A cylinder's piston of 32 mm bore needs a soft stop on each face, so 100,000 are used a year. Each sits in a round recess 24 mm across and 1.5 mm deep, with an undercut 25.4 mm across and 0.9 mm high at its floor, and must leave a rivet head 10.5 mm across or a 12 mm rod free in the middle. It has to take 0.24 J of moving energy with 804 N of air thrust behind it before it gives 1.5 mm, where metal would meet metal, and the piston must start again at 0.15 MPa from rest against a flat cover, in oily air at 5 to 60 °C.

Oil and repeated blows point to NBR or polyurethane, and the energy in so short a travel to a hard grade. In NBR of 90 Shore A, a ring of 24 x 15 mm, 3 mm thick, should have about 1,600 N/mm, untested. It would have to give 1.25 mm to store 1.25 J: 1.0 J from the thrust and 0.24 J from the moving mass. It can't. Rubber keeps its volume, here 830 mm³, and round the 12 mm rod the recess and the closing gap in front of it are full at 0.7 mm, when only 0.39 J of the 0.80 J due by then is stored. Beyond that the force climbs steeply, and rubber is squeezed out over the recess's edge, which can cut it.

So the hole is 16 mm and the material polyurethane of 95 Shore A, about twice as stiff. The ring's volume is then 760 mm³, which has room up to 0.9 mm. At about 3,000 N/mm, still to be tested, the ring stops the piston within 0.75 mm, before its room is full: it has then stored 0.84 J, 0.60 J from the thrust and 0.24 J from the moving mass. It presses on the cover with 2,250 N.

A rim of 25.2 x 0.8 mm snaps into the undercut, so no glue is needed. The back is flat, and the mould parts there.

A plain face would seal against the cover and shut the air out of a 24 mm circle, 452 of the piston's 804 mm². Four radial grooves, 2 mm wide and 1 mm deep, let air through to the middle at the start of a stroke.

CAD program (CadQuery, mm):

```python
"""Bumper, of polyurethane, 95 Shore A. Z = 0 lies on the floor of its recess. The vents let air reach the middle of the piston."""

import cadquery as cq

BUMPER_D = 24
BUMPER_HOLE = 16  # leaves room round the 12 mm rod for the ring to bulge into
BUMPER_T = 3
RIM_D = 25.2
RIM_T = 0.8
VENT_W, VENT_DEPTH, VENTS = 2, 1, 4

rim = cq.Workplane("XY").circle(RIM_D / 2).circle(BUMPER_HOLE / 2).extrude(RIM_T)
vents = (
    cq.Workplane("XY", origin=(0, 0, BUMPER_T))
    .polarArray((BUMPER_D + BUMPER_HOLE) / 4, 0, 360, VENTS)
    .rect(BUMPER_D / 4, VENT_W)
    .extrude(-VENT_DEPTH)
)
bumper = (
    cq.Workplane("XY")
    .circle(BUMPER_D / 2)
    .circle(BUMPER_HOLE / 2)
    .extrude(BUMPER_T)
    .union(rim)
    .cut(vents)
)

result = bumper
```
